A probe positioner stands on a flat platen and is held there by vacuum. This part is its foot and carries the vacuum passages. Datum: centre of the sole, x right, y to the rear, z up.

- Body above: sits at z = 19, with M3 threads at (-8, -26.5), (14.2, -26.5) and (0, 26.5).
- Rubber seal: outline 37 x 44.4 mm, corner radius 6; its foot and lip need a band 4.5 mm wide inside that, and the foot's back lies at z = 2.3. It encloses the vacuum.
- Vent valve: M8 x 0.75 cartridge from the left face at x = -17.5, axis y = 12, z = 12.5. Its spring needs a flat floor 22.5 mm in. Its 3.95 mm tail must shut the supply there.
- Supply: M5 hose fitting with O-ring, at the rear.
- A nut and its stud on a moving lever dip to z = 18.8, over x > 9, y = 17 to 27.
- Grip about 117 N at 200 mbar absolute.
- Platen room 75 x 50 mm; 200 a year.

The seal reaches past the left face at x = -17.5, so I split the part in two heights: a foot 65 x 40 x 6 mm, which leaves 1.5 mm of steel outside the seal, and a block 35 x 60 mm up to z = 19. Both are milled from one piece of C45 and nickel plated against rust.

Inside the seal's outline the sole is relieved by 1 mm, so vacuum reaches the whole area, and a deeper ring takes the seal's foot. The three screws lie outside that ring and cannot leak into it. Their heads sink 3.5 mm, clear of the platen.

All passages are straight drillings. A 3.4 mm hole joins the recess to the valve's bore. A 2.5 mm hole through the bore's floor, small enough for the tail to cover, meets a 4.2 mm bore from the rear port. A pocket 1 mm deep in the top clears the lever's nut.

CAD program (CadQuery, mm):

```python
"""Base."""

import cadquery as cq

WIDTH = 35
HALF = WIDTH / 2
BASE_L, BASE_H = 60, 19
FOOT_W, FOOT_L, FOOT_H, FOOT_R = 40, 65, 6, 6
SEAL_W, SEAL_L, SEAL_R = 37, 44.4, 6  # the groove; the lip in it holds down with 120 N at 200 mbar
SEAL_BAND, SEAL_GROOVE, RECESS = 4.5, 2.3, 1
BASE_SCREWS, BASE_SINK = [(-8, -26.5), (14.2, -26.5), (0, 26.5)], 3.5
VALVE_Y, VALVE_Z, VALVE_DEPTH, VACUUM_X = 12, 12.5, 22.5, -4.5
SUPPLY_X, SUPPLY_D = 9, 2.5  # the supply enters through the floor of the valve's bore
BUSH_L = 10
NOSE = -BASE_L / 2
POST_X = 14
POST_Y = 22
PORT_END = (5, 0.8, 5, 7, 3)
PORT_GLAND, PORT_TAP, PORT_CORE = (5.5, 1.4), 6.2, 4.2  # an M5 port with its O-ring


def rounded(width, length, radius, height):
    """A plate with rounded corners, standing on XY."""
    return (
        cq.Workplane("XY")
        .rect(width, length)
        .extrude(height)
        .edges("|Z")
        .fillet(radius)
    )


recess = rounded(SEAL_W, SEAL_L, SEAL_R, RECESS)
groove = rounded(SEAL_W, SEAL_L, SEAL_R, SEAL_GROOVE).cut(
    rounded(SEAL_W - 2 * SEAL_BAND, SEAL_L - 2 * SEAL_BAND, SEAL_R - SEAL_BAND, SEAL_GROOVE)
)

base = (
    rounded(FOOT_W, FOOT_L, FOOT_R, FOOT_H)
    .union(cq.Workplane("XY").box(WIDTH, BASE_L, BASE_H, centered=(True, True, False)))
    .cut(recess)
    .cut(groove)
)

base = (
    base.copyWorkplane(cq.Workplane("XY"))
    .pushPoints(BASE_SCREWS).circle(3.4 / 2).cutBlind(BASE_H)
    .pushPoints(BASE_SCREWS).circle(6 / 2).cutBlind(BASE_SINK)
)

base = (
    base.copyWorkplane(cq.Workplane("YZ", origin=(-HALF, 0, 0)))
    .moveTo(VALVE_Y, VALVE_Z).circle(7.25 / 2).cutBlind(VALVE_DEPTH)
    .moveTo(VALVE_Y, VALVE_Z).circle(8 / 2).cutBlind(BUSH_L + 1.5)
    .moveTo(VALVE_Y, VALVE_Z).circle(SUPPLY_D / 2).cutBlind(HALF + SUPPLY_X)
)

base = (
    base.copyWorkplane(cq.Workplane("XZ", origin=(0, -NOSE, 0)))
    .moveTo(SUPPLY_X, VALVE_Z).circle(PORT_GLAND[0] / 2).cutBlind(PORT_GLAND[1])
    .moveTo(SUPPLY_X, VALVE_Z).circle(PORT_END[0] / 2).cutBlind(PORT_TAP)
    .moveTo(SUPPLY_X, VALVE_Z).circle(PORT_CORE / 2).cutBlind(SUPPLY_D - NOSE - VALVE_Y)
)

base = (
    base.copyWorkplane(cq.Workplane("XY"))
    .moveTo(VACUUM_X, VALVE_Y).circle(3.4 / 2).cutBlind(VALVE_Z)
)

pocket = rounded(FOOT_W - (POST_X - 5), 10, 4.5, RECESS).translate(
    ((POST_X - 5 + FOOT_W) / 2, POST_Y, BASE_H - RECESS)
)
base = base.cut(pocket)  # clears the lever's nut and stud

result = base
```
